An emergency stop button on the end of a mobile robot must not be the first thing to hit an obstacle. A rubber contact edge should touch first, and its face stands 14 mm outside the hood's wall. Design the seat that sets the button back.

Sizes are from the wall's outer face:
- The wall is 2 mm aluminium with a 38 mm hole.
- The button's head is 34 mm in diameter, and its front stands 24 mm out from the surface that it sits on. It needs a 22.3 mm hole, and its contact block clamps from behind.
- The head must end at least 3 mm behind the contact edge's face, yet stay easy to strike and to twist free.

It takes a blow of the hand, in a dry hall. Two per robot, 600 a year.

For the head to end 3 mm behind the contact edge, its seat must lie at least 24 − 14 + 3 = 13 mm inside the wall's face. I choose 14 mm. The head then stands 10 mm out of the wall, where a hand can strike and twist it, and 4 mm behind the edge.

The shape is a round cup, so it is turned, bored and parted from 6061 bar; a drawn cup would need a tool. Its bore of 38 mm continues the wall's hole and leaves 2 mm round the head. The outside is 44 mm, so a 3 mm rim meets the wall's inner face and can be welded there from behind.

The bottom is 2 mm thick with the 22.3 mm hole, and the contact block clamps on it as on any panel. The whole cup is 14 mm long. It is coated together with the hood.

The part in CadQuery (millimetres):

```python
"""Stop cup. z = 0 is the face that the button sits on"""

import cadquery as cq

WALL_T = 2
PANEL_HOLE = 22.3
STOP_SUNK, STOP_CUP = 14, (38, 44)  # each stop button sits in a cup, so that the contact edge touches first

(bore, outside), rim = STOP_CUP, STOP_SUNK - WALL_T

result = (
    cq.Workplane("XY", origin=(0, 0, -WALL_T))
    .circle(outside / 2)
    .circle(PANEL_HOLE / 2)
    .extrude(WALL_T)
    .union(cq.Workplane("XY", origin=(0, 0, -WALL_T)).circle(outside / 2).circle(bore / 2).extrude(STOP_SUNK))
)
```
